- Two of this part close round a car charger's cord and the end of its retractor rope, and so hang the cord on the rope.
- Rope: 4 mm, with an 8 mm ball swaged on its end.
- Cord: 16 mm, crossing the rope at a right angle. It wears a soft rubber sleeve, 19 mm outside and 34 mm long, that must be squeezed to grip.
- Load: the rope pulls with 26 N, at most 50 N.
- Room at rest, from the ball's centre: the mast's side is 28 mm away, and the rope's outlet 10.5 mm above. The clamp may twist on the rope.
- Drivers handle the cord beside it, outdoors, at -30 to 50 °C.
- The installer fits it on site with hand tools.
- 8,000 a year.

The clamp has to trap a ball, squeeze a sleeve and pass close to the mast at any angle. A sphere of 44 mm does this: centred on the rope, it keeps 6 mm from the mast however it twists, and 3 mm from the outlet above. It also has no corners to catch a hand.

Each half is moulded in glass-filled nylon with a 2.5 mm wall. The ball lies in an 8.1 mm seat under a 4.6 mm rope hole. It bears on a rib 1.6 mm wide in each half, so at 50 N it presses with 50 / (2 × 1.6 × 1.7) = 9 MPa.

The cord's bore is 18.2 mm, so the 19 mm sleeve is squeezed by 0.4 mm all round. Three cross ribs in the hollow bite on it.

Both halves come from one mould. Each has two screw holes on one side, and on the other two pilot holes in spigots 1 mm high. Turned over, the spigots enter the other half's recesses and line up the bores. Four small screws close it, two from each side.

The part in FreeCAD (millimetres):

```python
"""Clamp half. Half a sphere; two alike trap the bead (the ball on the rope's end) and squeeze the shim (the cord's sleeve).
X lies along the cord, Y up, from the sphere's centre; the bead's centre is 14.5 above it."""

import FreeCAD as App
import Part
from FreeCAD import Vector
from math import radians, tan

WALL = 3
DRAFT = 1
RIB_DRAFT = 0.6
PILOT = {2.9: 2.3, 3.5: 2.8, 4.2: 3.3}  # thread-forming screws
CLEAR = {2.9: 3.2, 3.5: 4, 4: 4.5, 4.2: 4.6, 5: 5.5, 6: 6.6}
ROPE_D = 4
BEAD_D = 8
CORD_D = 16
SHIM_T = 1.5
CLAMP_R = 22
CLAMP_CORD = -2
CLAMP_BEAD = 14.5
CLAMP_BORE, CLAMP_ROPE = CORD_D + 2 * SHIM_T - 0.8, ROPE_D + 0.6
CLAMP_RIB, CLAMP_WALL, CLAMP_SPIGOT = 10, 2.5, (4.8, 1)  # spigot: across and high
CLAMP_SCREWS = ((CLAMP_RIB, CLAMP_BEAD), (CLAMP_RIB, -15))


def lean(length, angle=DRAFT):
    return length * tan(radians(angle))


def bosses(places, root, tip, d, draft=RIB_DRAFT):
    """Drafted bosses or cored holes, d across at the tip."""
    radii = (d / 2 + lean(abs(tip - root), draft), d / 2)[::1 if tip > root else -1]
    return [Part.makeCone(*radii, abs(tip - root), Vector(x, y, min(root, tip))) for x, y in places]


def rect(x0, x1, y0, y1, z):
    return Part.makePolygon([Vector(x0, y0, z), Vector(x1, y0, z), Vector(x1, y1, z), Vector(x0, y1, z), Vector(x0, y0, z)])


def drawn(x0, x1, y0, y1, root, tip, draft=DRAFT):
    """Extrudes a rectangle from root to tip, narrowing toward the tip."""
    inset = lean(abs(tip - root), draft)
    return Part.makeLoft([
        rect(x0, x1, y0, y1, root),
        rect(x0 + inset, x1 - inset, y0 + inset, y1 - inset, tip),
    ], True, True)


far, (across, high) = [(-x, y) for x, y in CLAMP_SCREWS], CLAMP_SPIGOT

room = Part.makeSphere(CLAMP_R - CLAMP_WALL)
for x in (-CLAMP_RIB, 0, CLAMP_RIB):  # ribs that bite on the shim
    room = room.cut(drawn(x - 1, x + 1, -CLAMP_R, CLAMP_R, CLAMP_R, -1, RIB_DRAFT))
room = room.cut(drawn(-CLAMP_RIB, CLAMP_RIB, CLAMP_BEAD - 1, CLAMP_BEAD + 1, CLAMP_R, -1, RIB_DRAFT))  # cradles the bead
room = room.cut(bosses(CLAMP_SCREWS, CLAMP_R, -1, 8.6))
room = room.cut(bosses(far, CLAMP_R, -1, 6))
room = room.removeSplitter()

half = Part.makeSphere(CLAMP_R, Vector(0, 0, 0), Vector(0, 0, 1), 0, 90, 360)
half = half.cut(room)
half = half.cut(Part.makeCylinder(CLAMP_BORE / 2, 2 * CLAMP_R, Vector(CLAMP_R, CLAMP_CORD, 0), Vector(-1, 0, 0)))
bead = Part.makeSphere(BEAD_D / 2 + 0.05).rotated(Vector(0, 0, 0), Vector(0, 0, 1), 45)
half = half.cut(bead.translated(Vector(0, CLAMP_BEAD, 0)))
half = half.cut(Part.makeCylinder(CLAMP_ROPE / 2, CLAMP_R + 1 - CLAMP_BEAD, Vector(0, CLAMP_R + 1, 0), Vector(0, -1, 0)))
half = half.cut(bosses(CLAMP_SCREWS, WALL, 0, CLEAR[2.9]))
half = half.cut(bosses(CLAMP_SCREWS, CLAMP_R, WALL, 5.8, DRAFT))
half = half.fuse(bosses(far, 0, -high, across)).removeSplitter()  # spigots that line the halves up
half = half.cut(bosses(CLAMP_SCREWS, 0, high + 0.1, across + 0.2))
half = half.cut(bosses(far, -high, 7.5, PILOT[2.9] - 0.2, DRAFT))

result = half.removeSplitter()
Part.show(result)
```
